A mower's height dial is held by one screw in its middle. I want that screw hidden and kept clean, but still reachable for service.

Take the floor of the shallow recess in the dial's top as zero:
- A red scale ring lies on that floor: 41 mm inside diameter, 1.2 mm thick. Fill the space inside it, level with its top.
- In the middle is a round well, 23 mm across at the floor and narrowing by 0.04 mm for each millimetre of depth.
- In the well stands a boss 16.8 mm across, up to -5.5 mm. The screw's head on it reaches -2.3 mm.

No glue and no second screw. Hands turn the dial in rain and sun, but nothing pulls on this part. 20,000 a year.

With glue and screws ruled out, the part must grip by its own squeeze. A soft TPE moulding does that and can be prised out again.

The top is a disc 1.2 mm thick and 40.6 mm across. It leaves 0.2 mm to the scale ring all round and lies level with it.

Below it hangs a hollow skirt, 4.5 mm deep, which stays above the boss and leaves the screw's head free inside. A solid plug would strike the head at 2.3 mm.

Round the skirt runs a bead, 23.6 mm across at 2.5 mm depth. The well measures about 22.9 mm there, so the bead is squeezed by some 0.35 mm on each side. Below the bead the skirt tapers to 22.2 mm, which leads it in.

The bead is an undercut of 0.4 mm on each side. In this soft material it strips off the steel without slides, but only if it has room to give inward. With the core still in the skirt, 1.8 mm of wall would have to squeeze through a gap of 1.5 mm. So the mould needs one moving part: that core draws back first, then the cap is pushed out.

The model, in FreeCAD:

```python
"""Dial cap. Hides the dial's screw; a ring on its stem grips the well."""

import FreeCAD as App
import Part
from FreeCAD import Vector


def section(corners):
    """Half a section (radius, z) of a round piece, to revolve about z."""
    points = [Vector(x, 0, z) for x, z in corners]
    return Part.Face(Part.makePolygon(points + points[:1]))


SCALE_RING = (20.5, 26, 1.2)  # radii, thickness
DIAL_WELL = 23

r, thick = DIAL_WELL / 2, SCALE_RING[2]
cap = section([
    (0, 0),
    (r - 1.6, 0),
    (r - 1.5, -4.5),
    (r - 0.4, -4.5),
    (r + 0.3, -2.5),
    (r - 0.1, -1.5),
    (r - 0.05, 0),
    (SCALE_RING[0] - 0.2, 0),
    (SCALE_RING[0] - 0.3, thick),
    (0, thick),
]).revolve(Vector(0, 0, 0), Vector(0, 0, 1), 360)

result = cap
Part.show(result)
```
